- Carries three circuit boards in a dry tube and takes heat from one of them.
- Datum: front face of the first bulkhead, centre line, tops of the bulkheads at height 0.
- Three bulkheads, 5 mm thick, with M2.5 threads in their top edges at x = 2.5, 71.5 and 196.5, y = ±13.
- Boards are 63 x 48 mm, undersides at height 4. Their holes are 56 mm apart along and 41 mm across, the first at x = 7.5, 72.5 and 137.5.
- The third board's hot spot, 20 x 20 mm at x = 179, loses up to 4.6 W downward.
- A battery carriage slides past at height -1.
- A sensor strip, 8 mm wide, is glued underneath from x = 75 to 117, centred at y = -20.
- Five a year.

The carriage passes 1 mm below, which leaves no room for ribs under the middle, so I keep the tray a flat sheet. Aluminium, 1.5 mm thick, carries the boards and spreads heat. It is laser-cut, 199 x 52 mm, with no bends.

Six 2.9 mm holes fit the bulkheads. Twelve 4.2 mm holes take pressed-in posts, which hold the boards at height 4.

That leaves 2.5 mm between tray and board, which a soft thermal pad fills. At 3 W/m K a 20 x 20 mm pad has about 2.1 K/W, so 4.6 W costs 10 K across it. No window is cut under that board.

Under the other two I cut windows of 44 x 28 mm, which save about 10 g. They leave 12 mm of metal along each edge, enough for the sensor strip.

The model, in FreeCAD:

```python
"""Board tray."""

import FreeCAD as App
import Part
from FreeCAD import Vector

SIDES = (-1, 1)
BULKHEAD_XS = (280, 349, 474)
BULKHEAD_T = 5
TRAY_X, TRAY_L, TRAY_W, TRAY_T, TRAY_SCREW_Y = BULKHEAD_XS[0], 199, 52, 1.5, 13
BOARD_XS = (284, 349, 414)
BOARD_L = 63
BOARD_W = 48
BOARD_HOLES = [(x, side * (BOARD_W / 2 - 3.5)) for x in (3.5, BOARD_L - 3.5) for side in SIDES]
TRAY_SCREWS = [(x + BULKHEAD_T / 2, side * TRAY_SCREW_Y) for x in BULKHEAD_XS for side in SIDES]
BOARD_POSTS = [(x0 + x, y) for x0 in BOARD_XS for x, y in BOARD_HOLES]


def rounded_plate(x, length, width, radius):
    """A plate of the tray's thickness from x on, centred on y = 0, with rounded corners."""
    plate = Part.makeBox(length, width, TRAY_T, Vector(x, -width / 2, 0))
    return plate.makeFillet(radius, [e for e in plate.Edges if e.BoundBox.ZLength > TRAY_T / 2])


tray = rounded_plate(0, TRAY_L, TRAY_W, 2)
cuts = [Part.makeCylinder(1.45, TRAY_T, Vector(x - TRAY_X, y, 0)) for x, y in TRAY_SCREWS]
cuts += [Part.makeCylinder(2.1, TRAY_T, Vector(x - TRAY_X, y, 0)) for x, y in BOARD_POSTS]
for x in BOARD_XS[:2]:  # whole under the third board, whose heat sink it is
    cuts.append(rounded_plate(x - TRAY_X + BOARD_L / 2 - 44 / 2, 44, 28, 5))
tray = tray.cut(cuts)

result = tray
Part.show(result)
```
